A picking hand has two pairs of equal gears: one closes the scissors, the other makes two cup halves open together. One gear should serve all four places.

- Shaft centres: 30 mm apart, ratio 1:1, travel up to 45°.
- Two gears are screwed to servo horns with four M2.5 threads on a 14 mm circle. The other two turn on 4 mm shoulder screws.
- The blade has two M2.5 threads on the same circle. One cup half has two plain holes there, with its screws coming from the cup's side.
- Axial room on the shortest shoulder screw: 6 mm.
- Any two gears must mesh with their screw holes in line or square to each other.
- Torque: 1.2 N m in use, 4.5 N m if a servo stalls.
- Open to damp, sap and dust.
- Twenty a year.

Equal gears on 30 mm centres can have 20 teeth of module 1.5, a size with standard hobs. The blank is turned, with a 4.05 mm reamed bore for the shoulder screw, and the teeth are hobbed.

At 1.2 N m the tooth force is 1.2 / 0.015 = 80 N. On a 5.5 mm face that bends the tooth at about 30 MPa, and at stall about 115. 7075 aluminium carries this easily, is light at the end of an arm and does not rust. The face width leaves 0.5 mm of play on the short screw.

Four holes on the 14 mm circle cover every place: two plain ones for screws into a horn or blade, and two tapped M2.5 for the cup half.

The hole pattern is turned a quarter of a tooth pitch, 4.5°, from the teeth. That is what lets identical gears mesh in every position, provided that both of a pair lie the same way up. With one turned over, the teeth stand half a pitch, 9°, off and meet tip to tip, and without a mark the two faces would look alike. One face therefore has a drilled dot, 1 mm wide and 0.3 mm deep, 12 mm from the centre, outside the horn's edge; a pair is fitted with both dots facing the same way. Each tooth is 0.12 mm thin, so that dirt does not jam the pair.

CAD program (FreeCAD, mm):

```python
"""Hand gear."""

import math

import FreeCAD as App
import Part
from FreeCAD import Vector

CLEAR = {2.5: 2.9, 3: 3.4, 4: 4.5, 5: 5.5, 6: 6.6}
PIVOT_BORE = 4.05
STANDARD = dict(near=10, far=30, w=20, top=7.5, low=29, ear=7, ear_t=2.5, hole_in=4.5, hole_y=5, hole=3.4, horn=14, horn_t=3, horn_d=21, pcd=14, m=2.5, spline=6)
GEAR_M, GEAR_TEETH, GEAR_T, BACKLASH = 1.5, 20, 5.5, 0.12
GEAR_CENTRES, GEAR_PHASE = GEAR_M * GEAR_TEETH, 90 / GEAR_TEETH
DOT_R, DOT_D, DOT_DEPTH = 12, 1, 0.3  # marks one face; both dots of a pair face the same way


def polar(r, angle):
    return Vector(r * math.cos(math.radians(angle)), r * math.sin(math.radians(angle)), 0)


def ring(pcd, count=4, start=45):
    return [polar(pcd / 2, start + 360 * k / count) for k in range(count)]


def cylinders(points, d):
    return [Part.makeCylinder(d / 2, GEAR_T, point) for point in points]


GEAR_BOLTS, GEAR_TAPS = (ring(STANDARD["pcd"], 2, angle - GEAR_PHASE) for angle in (0, 90))


def make_hand_gear():  # teeth a quarter pitch off the holes, so that any two mesh if they lie the same way up
    pitch = GEAR_CENTRES / 2
    base, root, tip = pitch * math.cos(math.radians(20)), pitch - 1.25 * GEAR_M, pitch + GEAR_M

    def half(r):
        involute = [math.tan(a) - a for a in (math.radians(20), math.acos(min(base / r, 1)))]
        return math.degrees((math.pi * GEAR_M - 2 * BACKLASH) / (4 * pitch) + involute[0] - involute[1])

    flank = (base, (base + tip) / 2, tip)
    edges = []
    for k in range(GEAR_TEETH):
        a, step = 360 * k / GEAR_TEETH, 360 / GEAR_TEETH
        for points in (
            [polar(r, a - half(r)) for r in flank],
            [polar(tip, a - half(tip)), polar(tip, a), polar(tip, a + half(tip))],
            [polar(r, a + half(r)) for r in reversed(flank)],
            [polar(base, a + half(base)), polar(root, a + step / 2), polar(base, a + step - half(base))],
        ):
            edges.append(Part.Arc(*points).toShape())
    gear = Part.Face(Part.Wire(edges)).extrude(Vector(0, 0, GEAR_T))

    holes = cylinders([Vector(0, 0, 0)], PIVOT_BORE)
    holes += cylinders(GEAR_BOLTS, CLEAR[2.5])
    holes += cylinders(GEAR_TAPS, 2.5)
    # the drill's point alone
    dot = Part.makeCone(0, DOT_D / 2, DOT_DEPTH, Vector(DOT_R, 0, GEAR_T - DOT_DEPTH))
    return gear.cut(holes + [dot])


result = make_hand_gear()
Part.show(result)
```
